A factory robot has emergency stop buttons in its rear and side walls. They must not stick out, or they would hit an obstacle before the bumper does.

- Wall: 1.5 mm sheet with a square window of 120 mm. Depths are from its outer face.
- Button: standard 22 mm device for a 22.3 mm hole. With its yellow disc it stands 25.5 mm in front of its seat; the head is 40 mm across.
- A gloved hand must reach the button from any side.
- It is struck with 100 N.
- Nothing may show on the wall around the window.
- Three per robot, 300 a year.

The button needs 25.5 mm, so its seat lies 26 mm behind the wall's face and the head stays half a millimetre inside. The seat is the floor of a pan as large as the window, which leaves 40 mm round the head for a glove.

The pan is one laser-cut cross of 1.5 mm DC01 with four walls bent up. At 300 a year a drawing tool would not pay. The walls stop short of each other, so the corners stay open by about 3 mm and need no welding.

Two opposite walls end in 16 mm flanges that lie out of sight behind the sheet and are spot-welded there. A spot weld also dents the outer face, so a broad, flat copper electrode bears on that side, and any mark left is filled and sanded flush before painting. Taken as a strip between two walls, the floor bends with 100 N x 120 mm / 4 = 3 Nm. The 98 mm of width beside the hole gives 82 MPa, so the thickness of the wall itself is enough.

CAD program (CadQuery, mm):

```python
"""Button recess."""

import cadquery as cq

SKIN = 1.5
PANEL_HOLE = 22.3
RECESS, RECESS_DEPTH, RECESS_FLANGE = 120, 26, 16  # the stop buttons lie behind the wall's face, so that the bumper meets an obstacle first

INSIDE, OUTSIDE = SKIN, 2 * SKIN  # bend radii


def recess():
    """A pan behind a window in the shell, spot-welded on by two flanges. z = 0 is its floor."""
    half, top = RECESS / 2, RECESS_DEPTH - SKIN
    flat = half - SKIN - 0.5

    # floor, two walls and their flanges
    flanged = (
        cq.Workplane("XZ")
        .lineTo(half - INSIDE, 0)
        .tangentArcPoint((INSIDE, INSIDE))
        .lineTo(half, top - OUTSIDE)
        .tangentArcPoint((OUTSIDE, OUTSIDE))
        .lineTo(half + RECESS_FLANGE, top)
        .lineTo(half + RECESS_FLANGE, top - SKIN)
        .lineTo(half + OUTSIDE, top - SKIN)
        .tangentArcPoint((-INSIDE, -INSIDE))
        .lineTo(half + SKIN, INSIDE)
        .tangentArcPoint((-OUTSIDE, -OUTSIDE))
        .lineTo(0, -SKIN)
        .close()
        .extrude(flat, both=True)
        .mirror("YZ", union=True)
    )

    # the two plain walls
    plain = (
        cq.Workplane("YZ")
        .lineTo(half - INSIDE, 0)
        .tangentArcPoint((INSIDE, INSIDE))
        .lineTo(half, top)
        .lineTo(half + SKIN, top)
        .lineTo(half + SKIN, INSIDE)
        .tangentArcPoint((-OUTSIDE, -OUTSIDE))
        .lineTo(0, -SKIN)
        .close()
        .extrude(flat, both=True)
        .mirror("XZ", union=True)
    )
    return flanged.union(plain)


panel_hole = cq.Workplane("XY").circle(PANEL_HOLE / 2).extrude(-SKIN)

result = recess().cut(panel_hole)
```
